Design the fixed axle of a hub-motor wheel, held at one end only. Positions are along the axis from the tyre's middle, outward positive.

- Outer bearing: 15 bore, from 14 to 21. Inner bearing: 20 bore, from -35 to -26. Both inner rings slide on.
- Shaft seal: 20 mm, from -41 to -36.
- Stator carrier: 22 bore, from -7 to 7, with a 6 × 6 × 12 key and a 22 mm circlip on its outer side.
- Clamp: a round-bottomed groove for 20 mm and a flat cap, 42 long, centred at -83.2.
- A 9 mm motor cable enters at the inboard end. Its wires must come out between inner bearing and carrier.
- Load: 350 N at the tyre, knocks three times that; motor torque up to 18 N m.
- 600 a year, indoors.

Everything stacks on one stepped shaft, so I turn it from heat-treated 42CrMo4 and grind the bearing, seal and carrier seats.

A 26 mm collar from -26 to -7 is the shoulder for both the inner bearing and the carrier. The carrier's seat is 0.05 mm over its bore, for a press fit; the key carries the torque.

An 11 mm bore runs 88 mm in from the inboard end and takes the cable in a sleeve. It meets a slot 8 mm wide in the collar, where the shaft is thickest, and the wires leave there.

A flat, 8.5 mm from the axis, lies on the clamp's cap and stops the axle turning. It leaves 3 mm of steel over the bore. This is the critical section: 350 × 62 = 22 N m on about 650 mm³ gives 33 MPa, or 100 MPa in a knock, well within this steel.

CAD program (FreeCAD, mm):

```python
"""Axle."""

import math
import FreeCAD as App
import Part
from FreeCAD import Vector

TRACK = 517.4
HUB_FLOOR = 14
COVER_FLOOR = -26
OUTER_BEARING = (15, 28, 7)
INNER_BEARING = (20, 37, 9)
HUB_FLOAT = 0.3
CARRIER_PRESS = 0.05
CARRIER_WEB = (-7, 7)
CARRIER_BORE = 22
AXLE_END, AXLE_COLLAR, AXLE_BORE, AXLE_BORE_L, AXLE_FLAT = -107, 26, 11, 88, 8.5
WIRE_SLOT, KEY = (8, -25, -9), (6, 12)
CIRCLIP_GROOVE = 21  # groove diameter
CIRCLIP_SLOT = 1.3  # groove width
CLAMP_Y = 175.5
TAB_PLAY = 0.2
SEAT_L = 60
SEAT_W = 40
CAP_SIZE = (SEAT_L + 4, SEAT_W + 2)


def turned(*points):
    """A round piece about Z, from its half section as (radius, z)."""
    corners = [Vector(r, 0, z) for r, z in points]
    face = Part.Face(Part.makePolygon(corners + corners[:1]))
    return face.revolve(Vector(0, 0, 0), Vector(0, 0, 1), 360)


def ring(bore, outside, height, z):
    base = Vector(0, 0, z)
    return Part.makeCylinder(outside / 2, height, base).cut(Part.makeCylinder(bore / 2, height, base))


def slot(wide, start, end, floor):
    """A round-ended slot along Z, cut from y = floor outwards."""
    r = wide / 2
    low, high = start + r, end - r
    wire = Part.Wire([
        Part.LineSegment(Vector(r, floor, low), Vector(r, floor, high)).toShape(),
        Part.Arc(Vector(r, floor, high), Vector(0, floor, end), Vector(-r, floor, high)).toShape(),
        Part.LineSegment(Vector(-r, floor, high), Vector(-r, floor, low)).toShape(),
        Part.Arc(Vector(-r, floor, low), Vector(0, floor, start), Vector(r, floor, low)).toShape(),
    ])
    return Part.Face(wire).extrude(Vector(0, AXLE_COLLAR, 0))


AXLE_R, AXLE_TIP, SEAT_R = INNER_BEARING[0] / 2, HUB_FLOOR + OUTER_BEARING[2], (CARRIER_BORE + CARRIER_PRESS) / 2
HUB_SHOULDER = HUB_FLOOR - HUB_FLOAT
AXLE_OUTER_END = [(OUTER_BEARING[0] / 2 - 0.5, AXLE_TIP), (OUTER_BEARING[0] / 2, AXLE_TIP - 0.5), (OUTER_BEARING[0] / 2, HUB_SHOULDER), (9.5, HUB_SHOULDER), (9.5, 12), (SEAT_R, 10.5),
                  (SEAT_R, CARRIER_WEB[0]), (AXLE_COLLAR / 2, CARRIER_WEB[0])]
AXLE_INNER_END = [(AXLE_R - 1, AXLE_END), (AXLE_R, AXLE_END + 2), (AXLE_R, COVER_FLOOR), (AXLE_COLLAR / 2 - 0.5, COVER_FLOOR), (AXLE_COLLAR / 2, COVER_FLOOR + 0.5)]
FLAT_Z, FLAT_L = CLAMP_Y - TRACK / 2, CAP_SIZE[1] + TAB_PLAY
KEY_FLOOR = CARRIER_BORE / 2 - 3.5
KEY_SEAT = KEY[0] - 0.03

wide, start, end = WIRE_SLOT
tip = AXLE_END + AXLE_BORE_L
axle = turned((0, AXLE_TIP), *AXLE_OUTER_END, *reversed(AXLE_INNER_END), (AXLE_BORE / 2 + 1, AXLE_END), (AXLE_BORE / 2, AXLE_END + 1),
              (AXLE_BORE / 2, tip - AXLE_BORE / 2 * math.tan(math.radians(20))), (0, tip))
axle = axle.cut(ring(CIRCLIP_GROOVE, AXLE_COLLAR, CIRCLIP_SLOT, CARRIER_WEB[1]))
axle = axle.cut(Part.makeBox(2 * AXLE_R, AXLE_R, FLAT_L, Vector(-AXLE_R, AXLE_FLAT, FLAT_Z - FLAT_L / 2)))
axle = axle.cut(slot(wide, start, end, 0))  # the leads come out here
axle = axle.cut(slot(KEY_SEAT, -KEY[1] / 2, KEY[1] / 2, KEY_FLOOR))

result = axle.removeSplitter()
Part.show(result)
```
